This flap shuts a UV-C chamber, falls closed by itself, and tells two switches when it is shut. All sizes are from the axis of its 4 mm pin, which crosses a sleeve 238 wide. The light opening, 226 wide, lies from 4 to 104 below the axis; the rubber seal round it faces inward, 6 behind the axis. A hand pushes the flap inward up to 80°. A 4 mm roller axle belongs at its free edge, 12 behind and 113.5 below. Two inductive switches, range 3, have rear-facing 7 mm faces at x = ±127, 23.5 behind and 100 below; they must lose the flap within 2° of opening. The chamber's side walls are at x = ±136, its roof is 20 above and a glass pane 128 below. The front is visible and should be dark. We need 200 a year.

Everything hangs on one folded blank of 1 mm 304 stainless, so the switches read the flap itself and not an added bracket. The leaf runs from 6 above the axis to 108.5 below and overlaps the opening's foot by 4.5 mm. It lies 6 to 7 mm behind the pin, so its weight swings it forward onto the seal without a spring.

The upper ears are 235 across, which leaves room for flanged bushes and 0.75 mm of play at each side. Their 5.5 seats are reamed after folding, to be in line, and masked when the dark powder coat goes on.

Two lower ears carry the axle in 4.1 holes, which are masked too: a coat of 0.06 would narrow them to 3.98, too tight for the 4 mm axle. The ears end in flags 14 high, turned outward to x = ±130.5. Shut, a flag stands 1.2 from its switch. One degree lifts it 100 × 0.0175 = 1.75 mm. The range of 3 holds for mild steel; 304 cuts it to about 0.7 × 3 = 2.1, so the switch loses the flag at (2.1 − 1.2) / 1.75 = 0.5°, or at 0.8° with a fifth of hysteresis.

The model, in CadQuery:

```python
"""UV shutter, drawn about its pin, which is the x axis. The places listed below are y and z from the front wall's outside and the light opening's middle."""

import math
import cadquery as cq

LINER, LINER_R = 1, 1  # the sheet's thickness and inside bend radius
BUSH_D = 5.5
BUSH_FLANGE = 0.75
EAR_R = 6
FLAP_PLAY = 0.75
ROLLER_D = 8
AXLE_HOLE = 4.1
UV_ROOM_W = 238
UV_LOW = -56
UV_PIN = (7.5, 54)  # y and z
SHUTTER_FOOT = UV_LOW + 1.5
SHUTTER_ROLLER = (19.5, -59.5)
INTERLOCK_AT = (31, -46)
FLAG_X, FLAG_H, FLAG_GAP = 130.5, 14, 1.2  # the shutter's flags lift straight off the switches' faces, 1.7 for each degree of swing


def shifted(points, by):
    return [(x + by[0], y + by[1]) for x, y in points]


def bend(x, y, x_way, y_way, low, top):
    """An upright quarter bend about (x, y), on the side given by the signs x_way and y_way."""
    inner, outer = LINER_R, LINER_R + LINER
    mid = math.sqrt(0.5)
    return (
        cq.Workplane("XY", origin=(x, y, low))
        .moveTo(x_way * inner, 0)
        .lineTo(x_way * outer, 0)
        .threePointArc((x_way * outer * mid, y_way * outer * mid), (0, y_way * outer))
        .lineTo(0, y_way * inner)
        .threePointArc((x_way * inner * mid, y_way * inner * mid), (x_way * inner, 0))
        .close()
        .extrude(top - low)
    )


def ear_x(room):
    """The outer face of the ears of a flap that fits a room of this width."""
    return room / 2 - FLAP_PLAY - BUSH_FLANGE


def ear_plane(room):
    return cq.Workplane("YZ", origin=(ear_x(room) - LINER, 0, 0))


def hinged_leaf(room, drop):
    """A strip behind the pin (the x axis), with an ear at each end, reamed H7 for a bush; it fits a room of this width."""
    half = ear_x(room) - LINER - LINER_R
    leaf = cq.Workplane("XY", origin=(0, EAR_R, -drop)).box(
        2 * half, LINER, drop + EAR_R, centered=(True, False, False)
    )
    ear = (
        ear_plane(room)
        .moveTo(EAR_R - LINER_R, -EAR_R)
        .lineTo(0, -EAR_R)
        .threePointArc((-EAR_R, 0), (0, EAR_R))
        .lineTo(EAR_R - LINER_R, EAR_R)
        .close()
        .moveTo(0, 0)
        .circle(BUSH_D / 2)
        .extrude(LINER)
        .union(bend(half, EAR_R - LINER_R, 1, 1, -EAR_R, EAR_R))
    )
    return leaf.union(ear).union(ear.mirror("YZ"))


half, root = ear_x(UV_ROOM_W) - LINER - LINER_R, EAR_R + LINER + LINER_R
axle_at, (face_y, face_z) = shifted([SHUTTER_ROLLER, INTERLOCK_AT], (-UV_PIN[0], -UV_PIN[1]))
foot, low, top, end = SHUTTER_FOOT - UV_PIN[1], face_z - FLAG_H / 2, face_z + FLAG_H / 2, face_y + FLAG_GAP - LINER_R

cheek = (
    ear_plane(UV_ROOM_W)
    .polyline([
        (root, top),
        (root, axle_at[1] - ROLLER_D / 2),
        (axle_at[0] + 7, axle_at[1] - ROLLER_D / 2),
        (end, low),
        (end, top),
    ])
    .close()
    .moveTo(*axle_at)
    .circle(AXLE_HOLE / 2)
    .extrude(LINER)
    .edges("|X and <Z")
    .fillet(3)
)
flag_root = ear_x(UV_ROOM_W) + LINER_R
flag = cq.Workplane("XY", origin=(flag_root, end + LINER_R, low)).box(
    FLAG_X - flag_root, LINER, FLAG_H, centered=False
)
side = (
    cheek
    .union(bend(half, root, 1, -1, foot, top))
    .union(bend(flag_root, end, -1, 1, low, top))
    .union(flag)
)

shutter = hinged_leaf(UV_ROOM_W, -foot).union(side).union(side.mirror("YZ"))

result = shutter
```
